A worm turns this wheel, and the wheel bends a finger or the thumb of a robot hand, once round for 25 turns of the worm. The worm is polished hardened steel, single-start and right-handed, of module 0.5, with a pitch diameter of 6 mm and a root of 4.8 mm; its axis crosses the wheel's at a right angle, 9.5 mm away. The wheel sits on a corrugated spring ring, 9 mm outside and 4 mm wide, that slips at 1.6 Nm in a finger and 2.2 Nm in the thumb. Its greased room is 14.6 mm across and 4.6 mm wide. It moves through 90° at up to 200°/s, carries 1.8 Nm at the motor's peak, and should last a million grasps. We need 48,000 a year.

The motor's peak puts 1.8 Nm / 6.25 mm = 288 N on the teeth, sliding on hardened steel. That calls for phosphor bronze, turned, reamed and hobbed.

A single-start worm at 25:1 fixes 25 teeth. Standard gears would then stand at 9.25 mm, and the centres are 9.5 mm. I use the spare 0.25 mm as a profile shift, which thickens each tooth at the pitch circle from 0.72 to 0.90 mm. The bronze is the weaker partner, so it gets the metal.

Straight flanks would touch the worm almost at a point. Over the middle 3 mm the teeth are throated to follow it round, so the hob must be fed in radially. The rim is hollowed to 14.0 mm in the middle, which clears the worm's root by 0.1 mm, and is 14.2 mm across elsewhere.

The width of 4 mm matches the ring and leaves 0.3 mm on each side. The 9 mm bore leaves 1.4 mm of rim under the teeth.

The model, in CadQuery:

```python
"""Worm wheel."""

import math
import cadquery as cq

EDGE = 0.15
MODULE, WHEEL_TEETH, WHEEL_SHIFT, WORM_PITCH_D, BACKLASH = 0.5, 25, 0.5, 6, 0.07  # the profile shift thickens the bronze teeth
WORM_Z = (MODULE * WHEEL_TEETH + WORM_PITCH_D) / 2 + MODULE * WHEEL_SHIFT
LEAD_ANGLE = math.degrees(math.atan(MODULE / WORM_PITCH_D))  # under 5 degrees: the worm holds a grasp without current
RIM_HOLLOW = WORM_PITCH_D / 2 - MODULE
WHEEL_D, WHEEL_WIDTH, THROAT_WIDTH = 14.2, 4, 3  # the flanks bear over the throat's width, and are eased beyond it
TOLERANCE_RING = (8, 9, 4)


def tan(degrees):
    return math.tan(math.radians(degrees))


def polar(r, degrees):
    return r * math.cos(math.radians(degrees)), r * math.sin(math.radians(degrees))


def gear_outline(module, teeth, backlash, shift, tip, root):
    """Involute teeth of 20 degrees, with one on +X."""
    pitch = module * teeth / 2
    base = pitch * math.cos(math.radians(20))
    roll = lambda r: math.degrees(math.sqrt(max(r / base, 1) ** 2 - 1) - math.acos(min(base / r, 1)))
    half = lambda r: 90 / teeth + math.degrees((shift * module * tan(20) - backlash / 2) / pitch) + roll(pitch) - roll(r)
    at = lambda k, r, way: polar(r, 360 * k / teeth + way * half(r))
    middle = (root + tip) / 2
    outline = cq.Workplane("XY").moveTo(*at(0, root, -1))
    for k in range(teeth):
        outline = (
            outline.threePointArc(at(k, middle, -1), at(k, tip, -1))
            .lineTo(*at(k, tip, 1))
            .threePointArc(at(k, middle, 1), at(k, root, 1))
        )
        if k < teeth - 1:
            outline = outline.lineTo(*at(k + 1, root, -1))
    return outline.close().val()


def throat(z):
    """The profile shift at z from the wheel's middle: the flanks follow the worm round."""
    r = WORM_PITCH_D / 2 + MODULE
    return WHEEL_SHIFT + (r - math.sqrt(r * r - min(abs(z), THROAT_WIDTH / 2) ** 2)) / MODULE


def worm_wheel(helix):
    levels = [-WHEEL_WIDTH / 2, *(THROAT_WIDTH * k / 4 for k in range(-2, 3)), WHEEL_WIDTH / 2]
    twist = math.degrees(tan(helix) / (MODULE * WHEEL_TEETH / 2))
    tip = lambda z: min(WHEEL_D / 2, WORM_Z - math.sqrt(RIM_HOLLOW ** 2 - z * z))
    root = MODULE * (WHEEL_TEETH / 2 + WHEEL_SHIFT - 1.25)
    sections = [
        gear_outline(MODULE, WHEEL_TEETH, BACKLASH, throat(z), tip(z), root).moved(
            cq.Location(cq.Vector(0, 0, z), cq.Vector(0, 0, 1), z * twist)
        )
        for z in levels
    ]
    return (
        cq.Workplane(obj=cq.Solid.makeLoft(sections, True))
        .cut(cq.Workplane("XY").cylinder(WHEEL_WIDTH, TOLERANCE_RING[1] / 2))
        .faces("%CYLINDER")
        .edges("%CIRCLE")
        .chamfer(EDGE)
    )


result = worm_wheel(LEAD_ANGLE)
```
